- Holds a gearmotor and its wheel bearings under a robot's chassis.
- Datum: the gearhead's face and the output shaft's axis.
- Gearhead: 37 mm across, its centre 7 mm above the shaft. It has a 12 mm boss, 6 mm long, round the shaft. Six M3 threads lie on a 31 mm circle about its centre, 60° apart; the four at 0, 60, 120 and 180° are used.
- A bearing housing with a 43 mm flange, also centred 7 mm above the shaft, clamps on the other side under the same screws. It locates on the last 3 mm of the boss.
- The chassis's underside is 31.5 mm above the shaft. M3 screws come down through it, 11 and 28 mm behind the gearhead's face and 13 mm each side of the shaft.
- Load: 160 N upwards at the wheel, 63 mm in front of the face.
- Dry floors, some dust. 120 a year.

The wheel's 160 N acts 61.5 mm from the middle of the plate, so the bracket has to carry 9.8 N m up to the chassis. An angle of 3 mm steel does it with one bend. Its weakest section lies across the two upper motor holes, where 43 mm of width is left: 152 MPa, and S235 yields at 235.

The thickness also suits the boss: 3 mm of it lies in the plate, and 3 mm is left to locate the bearing housing. The plate is 50 mm wide and reaches 15 mm below the shaft, so it backs the 43 mm flange, except for the top 3 mm, where the bend begins.

The gearhead's top comes within 3 mm of the foot, but at the screws, 13 mm to each side, 8 mm remain. Nuts would fit there, but each would have to be held with a spanner beside the motor. So the foot, 34 mm long, is tapped M3, and steel holds a thread at that thickness. Holes near the bend are drilled after bending, so they stay round and in place. Zinc plating keeps off rust.

The model, in build123d:

```python
"""Motor bracket. An angle under the chassis that holds a gearmotor by its face.
The origin is on the shaft, in the gearhead's face; z runs outward to the wheel, and y up."""

import math
from build123d import *

LEAD = 0.4  # the plate's hole is this much wider than the boss
TYRE_D = 125
AXLE_Z = TYRE_D / 2
GEAR_OFFSET = 7
BOSS_D = 12
GEAR_PCD = 31  # four of its six M3 holes are used
GEAR_HOLES = [(GEAR_PCD / 2 * math.cos(math.radians(a)), GEAR_OFFSET + GEAR_PCD / 2 * math.sin(math.radians(a))) for a in (0, 60, 120, 180)]
BRACKET_W, BRACKET_T, BRACKET_DROP, BRACKET_FOOT, BRACKET_R = 50, 3, 15, 34, 18  # for 160 N on one wheel
BRACKET_SCREWS = [(s * 13, z) for z in (-11, -28) for s in (-1, 1)]  # x, z
BEND_R = 2
CHASSIS_Z = 94
M3_CLEAR = 3.4


def on(plane, points):
    """Places at these points of a plane."""
    return [plane.location * Pos(*p) for p in points]


BRACKET_TOP = CHASSIS_Z - AXLE_Z


def bent(points, thickness, radius=BEND_R):
    """The section of a bent sheet, from the corners of its middle line."""
    with BuildSketch() as cut:
        with BuildLine():
            FilletPolyline(*points, radius=radius + thickness / 2)
            offset(amount=thickness / 2, side=Side.BOTH, kind=Kind.INTERSECTION)
        make_face()
        for end, inner in ((points[0], points[1]), (points[-1], points[-2])):
            way = Vector(*end) - Vector(*inner)
            with Locations(Location(end, math.degrees(math.atan2(way.Y, way.X)))):
                Rectangle(thickness, 2 * thickness, align=(Align.MIN, Align.CENTER), mode=Mode.SUBTRACT)
    return cut.sketch


def bracket_outline(margin, top):
    """The bracket seen along the axle, with a margin round it."""
    with BuildSketch() as outline:
        with Locations((0, top)):
            Rectangle(BRACKET_W + 2 * margin, top + BRACKET_DROP + margin, align=(Align.CENTER, Align.MAX))
        fillet(outline.vertices().group_by(Axis.Y)[0], BRACKET_R + margin)
    return outline.sketch


middle = BRACKET_T / 2
with BuildPart() as bracket:
    side = bent([(-BRACKET_DROP, middle), (BRACKET_TOP - middle, middle), (BRACKET_TOP - middle, -BRACKET_FOOT)], BRACKET_T, BRACKET_T)
    extrude(Plane.YZ * side, BRACKET_W / 2, both=True)
    extrude(bracket_outline(0, BRACKET_TOP + 1), BRACKET_FOOT, both=True, mode=Mode.INTERSECT)
    Hole((BOSS_D + LEAD) / 2, BRACKET_T)
    with Locations(*GEAR_HOLES):
        Hole(M3_CLEAR / 2, BRACKET_T)
    with Locations(*on(Plane.XZ.offset(-BRACKET_TOP), BRACKET_SCREWS)):
        Hole(1.5, BRACKET_T)  # M3

result = bracket.part
```
